- Top and bottom cross members of a hinged mesh gate, through which an operator loads a machine.
- Each fits between two uprights of 44.45 mm square tube, whose facing sides are 1,465.1 mm apart. Datum: the face on the hinge side.
- A middle upright, also 44.45 mm square, butts against each rail at 732.5 mm.
- Mesh is welded flat across one face of the whole frame, overlapping each member by 12 mm.
- The gate hangs from its hinge side alone and is swung by hand many times a shift, so weight counts.
- An operator may lean on a rail with 500 N at its middle; it should give less than 3 mm.
- 120 pieces a year.

For a gate that is swung all day, a thin-walled tube gives the most stiffness for its weight. The rail is 44.45 mm square with a 2 mm wall, 2.6 kg per metre, and the same size as the uprights, so the mesh lies flat over all the joints.

Leaning is the load that counts. 500 N in the middle of 1,465 mm makes 183,000 N mm. Over a section modulus of 4,400 mm³ that is 42 MPa, and the rail gives 1.6 mm even if its welded ends are taken as free to turn.

The ends are sawn square and butt between the uprights, so no mitres have to be matched. The rails' length sets the gate's width, so both are sawn against one stop. There are no holes: everything that meets the rail is welded to it. One length of mild steel serves top and bottom.

The part in OpenSCAD (millimetres):

```openscad
// Top or bottom rail of the gate, which the names below call the wing. It is drawn along z, with z = 0 at the hinge side's upright.

$fn = 96;
eps = 0.01;

POST_Y = 786;
GUARD = 44.45;
HINGE_GAP = 18;
WING_END = POST_Y + GUARD / 2;
HINGE_Y = (GUARD + HINGE_GAP) / 2 - POST_Y;
WING_START = HINGE_Y + HINGE_GAP / 2;

wall = 2;
length = WING_END - WING_START - 2 * GUARD;

// A square with rounded corners.
module shape(size, radius) {
    offset(r = radius)
        offset(delta = -radius)
            square(size, center = true);
}

difference() {
    linear_extrude(height = length)
        shape(GUARD, 2 * wall);
    translate([0, 0, -eps])
        linear_extrude(height = length + 2 * eps)
            shape(GUARD - 2 * wall, wall);
}
```
